- 8,000 a year, two in each floor-cleaning robot, one on the left and one on the right.
- It backs up a 2 mm steel floor pan where a swivel castor hangs, and leads the castor's bending moment out to the pan's side flange.
- Datum: the castor's axis; x points out to the flange, y forward.
- Above: the pan's flat underside. Its bend to the flange begins at x 83, and its rear edge is at y -30. Board fixings start at y 33.
- Below: a 22 mm post, held by an M8 screw from above.
- A floor sensor, 26 x 16 mm, also hangs here, centred at (29, 12). It has M3 screws 9 mm to each side of its centre, and a lead whose plug needs a 10 mm hole.
- Load: 140 N upward, up to 16 mm off the axis, with 84 N sideways at the floor, 110 mm below the pan's underside.

At the middle of a 6 mm plate, sideways force and castor trail together give 84 x 107 + 140 x 16 = 11.2 N m at the castor's axis. If the flange takes the whole load, the upward force adds its own lever on the way there: 140 x 29 = 4.1 N m at the sensor, and 140 x 83 = 11.6 N m at the outer end. The plate is 48 mm wide and 6 thick. Through the sensor's 10 mm hole, that makes 15,300 / (38 x 6² / 6) = 67 MPa. The outer end sees the most, 22,800 / (48 x 6² / 6) = 79 MPa, a third of the 235 MPa at which S235 yields. A strip of the 2 mm pan alone would see nine times as much and yield.

The plate runs from 22 mm inside the castor's axis to x 83, where the pan's bend begins. It can be welded there, beside the stiff flange, without fouling the radius.

All holes go straight through a flat plate, so the same piece turned over serves the other side. S235 welds readily, and a flat laser blank needs no forming. The hole for the M8 screw is 9 mm, which leaves room to align the post. It is powder coated together with the pan.

The model, in FreeCAD:

```python
"""Rear castor pad."""

import FreeCAD as App
import Part
from FreeCAD import Vector

SHEET, BEND_R = 2, 2  # sheet metal and its inner bend radius
CLEAR = {3: 3.4, 4: 4.5, 5: 5.5, 6: 6.6, 8: 9}  # clearance holes
PAN_X = 178
PLUG_HOLE = 10
CLIFF_SCREW = 9
REAR_CLIFF = (120, -170)
CASTORS = [(91, -182), (145, 162)]  # the rear pair swivels clear of the robot's raised brush head
PAD_W, PAD_IN, PAD_T = 48, 22, 6  # leads a castor's moment out to the pan's flange
SIDES = (1, -1)


def drill(shape, d, points):
    """Holes along z."""
    return shape.cut([Part.makeCylinder(d / 2, 2 * PAD_T, Vector(x, y, -PAD_T)) for x, y in points])


castor = CASTORS[0]
sensor = REAR_CLIFF

length = PAD_IN + PAN_X - SHEET - BEND_R - castor[0]
pad = Part.makeBox(length, PAD_W, PAD_T, Vector(-PAD_IN, -PAD_W / 2, -PAD_T / 2))
corners = [e for e in pad.Edges if e.BoundBox.ZLength > PAD_T / 2]
pad = pad.makeFillet(3, corners)

pad = drill(pad, CLEAR[8], [(0, 0)])
x, y = sensor[0] - castor[0], sensor[1] - castor[1]
pad = drill(pad, PLUG_HOLE, [(x, y)])
pad = drill(pad, CLEAR[3], [(x + s * CLIFF_SCREW, y) for s in SIDES])

result = pad
Part.show(result)
```
